The yellow ABS breastplate of a toy robot has a plain sloping field down its middle. A dark panel should break up the yellow and suggest a vent or a control box.

Datum, with the breastplate lying face up, as it does when the robot is folded into a car: the field's upper edge, measured level toward its lower end.
- The field is 60 mm long, measured level, and 33 mm wide. It drops 18 mm over that length.
- On its centreline, 10 and 52 mm from the datum, are two 3.1 mm holes. They run upright, not square to the slope, through a wall about 1.9 mm thick.
- Behind the wall, 3 mm is free.
- Children will pick at the panel's edges.
- It takes no load.
- 50,000 a year.

The panel is there for its colour, so I mould it in dark grey ABS and glue it on. That avoids masking and painting the breastplate.

It is a sheet 59 x 24 mm, seen from above, and 1.8 mm high, with its underside on the slope. Corner radii of 2 mm leave no sharp points to pick at. The edge is square, though, and high enough for a fingernail to catch, so the glue must reach the rim all round and leave no gap to get under. A flat ridge, 13 mm wide, adds 0.9 mm along the middle, so the panel does not look like a sticker.

Two 3 mm pegs locate it. The second one stops it from turning while the glue sets. They reach 2.9 mm below the sheet, through the wall and about 1 mm beyond.

The pegs lean against the sheet because the holes are upright. That also suits the tool: the sheet lies sloping in the mould, which parts along its rim, and the pegs draw straight out.

The part in build123d (millimetres):

```python
"""Chest strip. The field's upper edge, the brief's datum, lies at x = -155, z = 123. x runs level toward the lower end, y = 0 is the centreline, z is up."""

import math
from functools import cache
from build123d import *

DRAFT = 1.0
PIN_DRAFT = 0.6
LAND = 3
ADD, CUT, KEEP = Mode.ADD, Mode.SUBTRACT, Mode.INTERSECT


def across(axis, level):
    """The sketch plane square to an axis: x takes (y, z), y takes (x, z), z takes (x, y)."""
    return {"x": Plane((level, 0, 0), (0, 1, 0), (1, 0, 0)), "y": Plane((0, level, 0), (1, 0, 0), (0, -1, 0)), "z": Plane((0, 0, level), (1, 0, 0), (0, 0, 1))}[axis]


def outline(*corners):
    """A sketch through corners (u, v) or (u, v, radius). Like every sketch here, it can be drawn inset."""
    def sketch(inset=0.0):
        points = [Vector(c[0], c[1]) for c in corners]
        sense = math.copysign(1, sum(a.cross(b).Z for a, b in zip(points, points[1:] + points[:1])))
        stops = []
        for k, corner in enumerate(corners):
            a, b = (points[k] - points[k - 1]).normalized(), (points[(k + 1) % len(points)] - points[k]).normalized()
            at = points[k] + Vector(-a.Y - b.Y, a.X + b.X) * (sense * inset / (1 + a.dot(b)))
            if len(corner) == 2:
                stops.append([at])
                continue
            radius = max(corner[2] - inset * math.copysign(1, sense * a.cross(b).Z), 0.3)
            half = math.radians(a.get_angle(b)) / 2
            stops.append([at - a * radius * math.tan(half), at + (b - a).normalized() * radius * (1 / math.cos(half) - 1), at + b * radius * math.tan(half)])
        return joined(stops)
    return sketch


def joined(stops):
    edges = []
    for stop, following in zip(stops, stops[1:] + stops[:1]):
        edges += [Edge.make_three_point_arc(*stop)] if len(stop) == 3 else []
        edges.append(Edge.make_line(stop[-1], following[0]))
    return Face(Wire(edges))


def disc(at, d):
    return lambda inset=0.0: Face(Wire.make_circle(d / 2 - inset, Plane((at[0], at[1], 0))))


def box(u0, u1, v0, v1, *radius):
    return outline((u0, v0, *radius), (u1, v0, *radius), (u1, v1, *radius), (u0, v1, *radius))


def pad(sketches, axis, start, end, draft=DRAFT, inset=0.0, edge=0.0, mode=ADD):
    """Extrudes sketches along an axis. They shrink toward the end by the draft; edge chamfers that end."""
    depth, slope = abs(end - start), math.tan(math.radians(draft))
    levels = [(start, inset), (end, inset + slope * depth + edge)]
    if edge:
        levels.insert(1, (end - math.copysign(edge, end - start), inset + slope * (depth - edge)))
    sketches = sketches if isinstance(sketches, list) else [sketches]
    add([Solid.make_loft([across(axis, level) * sketch(by).outer_wire() for level, by in levels], ruled=True) for sketch in sketches], mode=mode)


def slab(sketches, axis, start, end, inset=0.0, mode=ADD):
    """Extrudes without draft: across the pull of the mould, or no deeper than a wall."""
    way = {"x": Vector(1, 0, 0), "y": Vector(0, 1, 0), "z": Vector(0, 0, 1)}[axis] * (end - start)
    sketches = sketches if isinstance(sketches, list) else [sketches]
    add([Solid.extrude(across(axis, start) * sketch(inset), way) for sketch in sketches], mode=mode)


def fitted(sketches, axis, root, tip, mode=ADD):
    """A peg, or cut a seat, that is drafted from its root and ends in a straight land."""
    land = tip + math.copysign(LAND, root - tip)
    with BuildPart(mode=Mode.PRIVATE) as pegs:
        pad(sketches, axis, root, land, PIN_DRAFT, inset=-abs(land - root) * math.tan(math.radians(PIN_DRAFT)))
        slab(sketches, axis, land, tip)
    add(pegs.part, mode=mode)


PEG_D = 3
SPINE_TOP = [(-184, 130.5), (-160, 127.5), (-155, 123), (-95, 105), (-74, 93), (-68, 84)]
STRIP_X, STRIP_HALF, STRIP_PEGS = (-154.5, -95.5), 12, [(-145, 0), (-103, 0)]


def spine_level(x):
    (x0, z0), (x1, z1) = SPINE_TOP[2:4]
    return z0 + (z1 - z0) * (x - x0) / (x1 - x0)


@cache
def make_chest_strip():
    def sheet(rise):
        return outline(*[(x, spine_level(x) + rise) for x in (-160, -90)], (-90, 90), (-160, 90))

    with BuildPart() as strip:
        pad(box(*STRIP_X, -STRIP_HALF, STRIP_HALF, 2), "z", 100, 130, PIN_DRAFT)
        slab(sheet(1.8), "y", -15, 15, mode=KEEP)
        with BuildPart(mode=Mode.PRIVATE) as ridge:
            pad(box(STRIP_X[0] + 1, STRIP_X[1] - 1, -6.5, 6.5, 1), "z", 100, 130, PIN_DRAFT)
            slab(sheet(2.7), "y", -15, 15, mode=KEEP)
        add(ridge.part)
        slab(sheet(0), "y", -15, 15, mode=CUT)
        for at in STRIP_PEGS:
            fitted(disc(at, PEG_D), "z", spine_level(at[0]) + 1, spine_level(at[0]) - 2.9)
    return strip.part


result = make_chest_strip()
```
